The rear bearing of a servo motor fixes the whole rotor lengthwise, and a brake gap of 0.3 mm depends on it. This part keeps its outer ring from moving forward.

Measure from the face of the bearing's hub, forward positive. The outer ring, 72 across outside and about 60 inside, stands 0.03 to 0.15 proud of that face. The hub has four M5 threads on an 85 circle, 90° apart, for button-head screws 12 long with heads 2.75 high. A brake's flange lies 6.6 in front of the face, and the recess round the hub is 102 across. The bearing's inner ring, 47 across, turns at 3,000 rpm and must stay free.

Lasting thrust is rearward, so this part sees only knocks and the screws' pull. Dry inside, up to 100 °C. 8,000 a year.

Because the bearing stands proud, a flat ring will do: the screws draw it down until it nips the outer ring, even with the narrowest bearing.

It is 63 mm inside, so it covers 4.5 mm of the outer ring and stays 8 mm clear of the inner one. At 100 mm outside it drops into the recess with 1 mm all round, and leaves nearly 5 mm of metal beyond the screw holes.

The thickness is 3.04. With the 2.75 mm screw heads that comes to 5.8, inside the 6.6 in front of the hub. The holes are 5.5, since the ring need not be centred closely.

DC01 sheet is stiff enough for knocks and cheap. One compound die pierces and blanks it; then it is tumbled, as a burr here could shed into the bearing, and zinc-plated against rust.

The model, in CadQuery:

```python
"""Bearing retainer."""

import cadquery as cq

RETAINER = (100, 63, 3.04)  # outside, inside, sheet
RETAINER_HOLE = 5.5
RETAINER_CIRCLE = 85


def ring(outside, inside, length):
    return cq.Workplane("XY").circle(outside / 2).circle(inside / 2).extrude(length)


retainer = (
    ring(*RETAINER)
    .faces(">Z")
    .workplane(origin=(0, 0, 0))
    .polarArray(RETAINER_CIRCLE / 2, 0, 360, 4)
    .hole(RETAINER_HOLE)
)

result = retainer
```
